A granite table is levelled by screws that stand on its steel frame. This part holds one such screw upright on the frame.

Requirements, with heights from the top of the frame tube:
- The tube is mild steel, 100 mm wide, with corners rounded to 10 mm.
- The levelling screw is M30 × 1.5. Its thread reaches down to 7 mm, and its hexagon begins at 63 mm.
- A thin locknut, 46 mm across flats and 15 mm high, clamps on top of this part, below that hexagon.
- Load: 20 kN down the screw.
- The screw must stay adjustable by 5 mm either way.
- Make 600 a year, to be painted with the frame.

The load only presses down, so the thread's length and the footprint on the tube decide the size. At 36 mm high, the part engages about 29 mm of the screw, and still 24 mm with the screw raised by 5. With the locknut on top the stack reaches 51 mm, which leaves 12 mm under the screw's hexagon.

The diameter is 60 mm. That leaves 15 mm of wall round the thread, a full seat for the nut's 53 mm corners, and 10 mm of flat tube on each side for a fillet weld.

It is mild steel like the tube, because it is welded on. I turn it from a sawn slug and cut the fine thread right through with a single-point tool. The top edge has a 1 mm chamfer.

The part in CadQuery (millimetres):

```python
"""Support boss."""

import cadquery as cq

BOSS_D = 60
BOSS_H = 36
JACK_D = 30

result = (
    cq.Workplane("XY")
    .circle(BOSS_D / 2)
    .extrude(BOSS_H)
    .faces(">Z")
    .edges()
    .chamfer(1)
    .faces(">Z")
    .workplane()
    .hole(JACK_D)  # M30 x 1.5
)
```
